In every wheel of a tracked carrier, a loose distance piece sits between two ball bearings. With twelve wheels per machine, 2,400 are needed a year. The bearings' outer rings rest on shoulders 48 mm apart; their inner rings have a 20 mm bore and are 28.6 mm across. A fixed 20 mm axle runs through everything, and its M16 nut clamps the inner rings against this piece. The wheel turns round it, and has a web with a 27 mm bore at its middle that keeps the piece near the centre until the axle goes in. Seals keep water out, though some damp is to be expected.

Its length is what matters. If the piece were shorter than the distance between the shoulders, the nut would squeeze the inner rings together and load the balls sideways. So it is 48 mm long and turned from S235 bar, with both ends faced in the lathe, since a sawn end would be neither square nor accurate enough. The program gives only the bare 48, and a tube a few hundredths short would already let the rings be squeezed. The drawing must therefore ask for 48.00 to 48.05 mm after plating, and the wheel's for shoulders 47.95 to 48.00 mm apart. The second bearing is pressed in only until its inner ring meets the tube; its outer ring may then stand up to 0.1 mm off its shoulder.

The outside is 26 mm. That gives the inner rings a broad face to bear on, stays clear of the outer rings, and leaves half a millimetre all round in the wheel's 27 mm web, which turns while the tube stands still. The bore is 20.5 mm, so the axle slides through and the bearings alone locate it.

The outer edges have 0.5 mm chamfers. Zinc plating is enough against damp behind the seals.

CAD program (CadQuery, mm):

```python
"""Bearing tube."""

import cadquery as cq

BEARING_W = 14
BEARING_OUT = 38  # from the wheel's middle to each bearing's outer face
BEARING_IN = BEARING_OUT - BEARING_W
SPACER_D = 26
AXLE_HOLE = 20.5
BEARING_TUBE_L = 2 * BEARING_IN
length = BEARING_TUBE_L

result = (
    cq.Workplane("XY")
    .circle(SPACER_D / 2)
    .extrude(length)
    .faces("<Z or >Z")
    .edges()
    .chamfer(0.5)
    .faces(">Z")
    .workplane()
    .hole(AXLE_HOLE)
)
```
